A tracked mower's road wheel turns on two ball bearings around a fixed shaft, which is the part wanted here.

Measured from the wheel's middle:
- Bearings of 20 mm bore and 14 mm width are centred 13 mm to each side. Their inner rings stand still and must slide on by hand.
- Two 4 mm steel side walls support the shaft in 20.3 mm openings. Their outer faces are 30.8 mm to each side once clamped.
- An M10 screw enters each end and clamps walls, spacers and inner rings together. It reaches up to 21 mm into the part.
- The shaft must come out sideways, past one wall, to change a wheel.

The wheel may carry 1.4 kN. Mud and water reach the ends. We need 3000 a year.

The screws must squeeze the walls and never bottom on the shaft. So it is 61 mm long, 0.3 mm short of the clamped walls at each end.

It is a plain cylinder of 19.98 mm, a sliding fit for inner rings that don't turn, and has no shoulder, so it draws out from either side. Strength doesn't set the diameter: half the load, 700 N, acts about 16 mm from its wall, and 700 × 16 over a section modulus of about 740 mm³ gives 15 MPa. The bearings' bore does.

C45 bar is turned in one cut along the whole length, so both seats are in line. An 8.5 mm hole runs through and is tapped M10 for 24 mm from each end, deeper than the screws reach. The 1 mm chamfers lead it into the bearings. Zinc plating about 8 µm thick protects it all over, seats included, because the ends must pass through the bearings too. That adds 0.016 mm to the diameter, so the bar is turned to 19.964 mm and measures 19.98 mm once plated.

The part in OpenSCAD (millimetres):

```openscad
// Axle.

$fn = 96;

plate_t = 4;
beam_gap = 54;
bearing_bore = 20;
axle_d = bearing_bore - 0.02;
axle_tap = 24;
cheek = beam_gap / 2 + plate_t;
axle_l = 2 * cheek - 1;  // its bolts draw the cheeks onto spacers and inner rings

chamfer = 1;
eps = 0.01;

module chamfered_rod(d, l, c) {
    r = d / 2;
    rotate_extrude()
        polygon([
            [0, -l / 2],
            [r - c, -l / 2],
            [r, -l / 2 + c],
            [r, l / 2 - c],
            [r - c, l / 2],
            [0, l / 2]
        ]);
}

module axle() {
    difference() {
        chamfered_rod(axle_d, axle_l, chamfer);
        cylinder(r = 4.25, h = axle_l + 2 * eps, center = true);
        for (end = [0, 1])
            mirror([0, 0, end])
                translate([0, 0, axle_l / 2 - axle_tap])
                    cylinder(r = 5, h = axle_tap + eps);  // M10
    }
}

axle();
```
